A servo motor sits behind a robot reducer and must drive two gears near its front, through the middle of the unit. This piece joins them. Distances run back from the gears' front faces.

- Gears: 32 teeth, module 1.25, 25 degrees, shift -1.4, 38.5 mm tip diameter, 4.5 mm wide, axes 27.5 mm either side of the centre. The piece turns 32/14 as fast.
- A cover lies 1.5 mm in front of the gears.
- The passage is 22 mm clear as far as 56 mm back, and wide open beyond. The piece must enter from behind.
- Motor shaft: 14 x 30 mm, 5 mm key to DIN 6885, M5 thread in its end. Tip at 67.5 mm, motor face at 97.5 mm.
- Torque: 2.4 N m rated, 9 N m in an emergency stop.
- Quantity: 10,000 a year.

The ratio asks for 14 teeth. They are cut on the shaft itself, as a separate pinion would need its own fixing within 21 mm. A shift of +0.5 thickens them and suits the 27.5 mm centres. They are 8 mm long against 4.5 mm gears, to allow for axial error.

Behind the teeth a 15.5 mm neck, just below their 15.6 mm root, lets the hob run out. The shank is 21.5 mm, inside the 22 mm passage. Only beyond the passage does it grow to a 24 mm hub, which leaves 2.4 mm over the keyway's corners.

The bore holds 20 mm of the motor shaft. A wider relief at its end gives the keyway tool room for chips. An M5 x 60 screw, its head sunk 14 mm in the front, passes through 54 mm and takes 6 mm of thread in the shaft.

It is turned from 16MnCr5 bar, hobbed, carburised at the teeth and ground in the bore.

CAD program (build123d, mm):

```python
"""Input pinion. Its front end is on z = 0, 0.5 mm in front of the gears' front faces; the motor lies towards -Z."""

import math
from build123d import *

EDGE = 0.5  # chamfer on turned edges and lead-ins
MODULE, PRESSURE_ANGLE = 1.25, 25
PINION_TEETH, PINION_SHIFT = 14, 0.5
BACKLASH = 0.035  # off each tooth, for the quench: the flanks stay as hobbed and hardened, as the shop has no gear grinder
PINION_L, PINION_W = 92, 8
PINION_D = 20.9
PINION_NECK_D, PINION_NECK_END, PINION_SHANK_D = 15.5, 22, 21.5
PINION_HUB_D, PINION_HUB_L = 24, 32
MOTOR_SHAFT_D, MOTOR_SHAFT_L, KEY_W, KEY_REACH = 14, 20, 5, 9.3  # for a 14 x 30 servo shaft of 2.4 N m, key to DIN 6885
CHIP_ROOM_D, CHIP_ROOM_W = 19.6, 4
DRAW_BOLT_HOLE, DRAW_BOLT_SINK_D, DRAW_BOLT_SINK = 5.5, 9, 14  # for the customer's M5 x 60


def polar(radius, angle):
    return radius * math.cos(math.radians(angle)), radius * math.sin(math.radians(angle))


def chamfered(corners):
    """The (radius, z) points of a closed outline of (diameter, depth[, chamfer]) corners."""
    spots = [Vector(corner[0] / 2, -corner[1]) for corner in corners]
    points = []
    for k, corner in enumerate(corners):
        if len(corner) == 2:
            points.append(spots[k])
        else:
            points += [spots[k] + (other - spots[k]).normalized() * corner[2] for other in (spots[k - 1], spots[(k + 1) % len(spots)])]
    return [(point.X, point.Y) for point in points]


def half_section(corners):
    with BuildSketch(Plane.XZ, mode=Mode.PRIVATE) as section:
        Polygon(*chamfered(corners), align=None)
    return section.sketch


def tooth_flank(module, teeth, shift, pressure, thinning, inner, outer):
    """(radius, half angle of the tooth) along an involute flank, from diameter inner to outer."""
    alpha = math.radians(pressure)
    base = module * teeth * math.cos(alpha) / 2
    involute = lambda a: math.tan(a) - a
    half = (math.pi / 2 + 2 * shift * math.tan(alpha) - thinning / module) / teeth + involute(alpha)
    start = max(inner / 2, base)
    radii = [start + (outer / 2 - start) * (k / 4) ** 1.5 for k in range(5)]
    return [(r, math.degrees(half - involute(math.acos(base / r)))) for r in radii]


def tooth_space(flank, teeth, root, reach):
    """The space between two teeth, centred on +X and open out to the diameter reach; its root is one arc."""
    side = [polar(r, 180 / teeth - a) for r, a in flank]
    other = [(x, -y) for x, y in side]
    with BuildSketch(mode=Mode.PRIVATE) as space:
        with BuildLine():
            Spline(*side)
            Spline(*other)
            ThreePointArc(side[0], (root / 2, 0), other[0])
            Polyline(side[-1], (reach / 2, side[-1][1]), (reach / 2, other[-1][1]), other[-1])
        make_face()
    return space.sketch


def root_diameter(module, teeth, shift):
    return module * (teeth - 2.5 + 2 * shift)


PINION_ROOT = root_diameter(MODULE, PINION_TEETH, PINION_SHIFT)
PINION_OUTLINE = [
    (DRAW_BOLT_HOLE, DRAW_BOLT_SINK),
    (DRAW_BOLT_SINK_D, DRAW_BOLT_SINK),
    (DRAW_BOLT_SINK_D, 0),
    (PINION_D, 0, EDGE),
    (PINION_D, PINION_W),
    (PINION_NECK_D, PINION_W),
    (PINION_NECK_D, PINION_NECK_END),
    (PINION_SHANK_D, PINION_NECK_END),
    (PINION_SHANK_D, PINION_L - PINION_HUB_L - 2),
    (PINION_HUB_D, PINION_L - PINION_HUB_L),
    (PINION_HUB_D, PINION_L, EDGE),
    (MOTOR_SHAFT_D, PINION_L, EDGE),
    (MOTOR_SHAFT_D, PINION_L - MOTOR_SHAFT_L),
    (CHIP_ROOM_D, PINION_L - MOTOR_SHAFT_L),
    (CHIP_ROOM_D, PINION_L - MOTOR_SHAFT_L - CHIP_ROOM_W),
    (DRAW_BOLT_HOLE, PINION_L - MOTOR_SHAFT_L - CHIP_ROOM_W),
]

flank = tooth_flank(MODULE, PINION_TEETH, PINION_SHIFT, PRESSURE_ANGLE, BACKLASH, PINION_ROOT + 0.8, PINION_D + 0.1)
space = tooth_space(flank, PINION_TEETH, PINION_ROOT, PINION_D + 1)
with BuildPart() as pinion:
    revolve(half_section(PINION_OUTLINE), Axis.Z)
    with BuildSketch(), PolarLocations(0, PINION_TEETH, 180 / PINION_TEETH):
        add(space)
    extrude(amount=PINION_W, dir=(0, 0, -1), mode=Mode.SUBTRACT)
    with BuildSketch(Plane.XY.offset(-PINION_L)):
        Rectangle(KEY_REACH, KEY_W, align=(Align.MIN, Align.CENTER))
    extrude(amount=MOTOR_SHAFT_L, mode=Mode.SUBTRACT)

result = pinion.part
```
